- Stops the contact slider of a spring-driven isolator at the end of its stroke. Two work side by side at each end.
- Energy: 6 J for the pair, at every switching.
- The drive's spring keeps pushing the slider onto the pair, during the stop and at rest, with about 700 N.
- The slider has two facing stop surfaces, 288 mm apart. Between them stands the isolator's housing, 236 mm long. The slider must travel 28 mm between first contacts.
- Past first contact 4.5 mm are left before the drive's crank strikes steel.
- Seat on the slider, to each side of its axis: 14.5 mm thick, and flat from 14.4 to 40.5 mm from the axis. The buffer is glued to it.
- Surroundings: contact grease, air up to about 55 °C.
- 2,400 a year.

Thickness follows from the stroke: (288 − 236 − 28) / 2 = 12 mm at each end.

The face fills the seat. It is 25 mm long, from 14.5 to 39.5 mm off the slider's axis, which keeps it clear of the fillet at the slider's root. It is 14 mm wide on a 14.5 mm edge, so nothing overhangs and peels.

A pair offers 2 × 25 × 14 = 700 mm². To stop 6 J within 4 mm takes 1,500 N on average, and the spring's push adds 700 N. So the pair must push back with 2,200 N on average, or 3.1 MPa, up to a squeeze of one third of its thickness. Polyurethane of 85 Shore A has a modulus of about 15 MPa in a block of this shape, which gives some 3.3 MPa on average up to that squeeze, and it withstands grease. The crank then still has 0.5 mm to its steel stop. At rest the spring keeps the pair squeezed by about 0.8 mm; whatever set the pads take from that comes off the 0.5 mm.

The pads are cut from 12 mm sheet by water jet; a die would leave the sides of so thick and hard a pad hollow. A plain block needs no mould at 2,400 a year. Corners have a 2 mm radius.

The part in build123d (millimetres):

```python
"""Buffer. z = 0 is the face glued to the slider; its middle, the origin, lies 27 mm off the slider's axis. y runs along the seat, x across its 14.5 mm."""

import math
from build123d import *

BUFFER_L = 25
BUFFER_W = 14
BUFFER_T = 12
ADD = Mode.ADD
X, Y, Z = Vector(1, 0, 0), Vector(0, 1, 0), Vector(0, 0, 1)


def across(axis, at):
    """The sketch plane square to an axis; its coordinates are (y, z), (x, z) or (x, y)."""
    return {"X": Plane.YZ.offset(at), "Y": Plane.XZ.offset(-at), "Z": Plane.XY.offset(at)}[axis]


def push(sketch, axis, start, end, mode=ADD, taper=0):
    """Extrudes a sketch from start to end; a positive taper narrows it on the way."""
    way = {"X": X, "Y": Y, "Z": Z}[axis] * math.copysign(1, end - start)
    extrude([f if f.normal_at().dot(way) > 0 else -f for f in sketch.faces()], abs(end - start), dir=way, taper=taper, mode=mode)


def pads(points, w, h, start, end, axis="Z", mode=ADD, r=0, taper=0):
    with BuildSketch(across(axis, start)) as shapes:
        with Locations(*points):
            RectangleRounded(w, h, r) if r else Rectangle(w, h)
    push(shapes.sketch, axis, start, end, mode, taper)


O = [(0, 0)]

with BuildPart() as buffer:
    pads(O, BUFFER_W, BUFFER_L, 0, BUFFER_T, r=2)

result = buffer.part
```
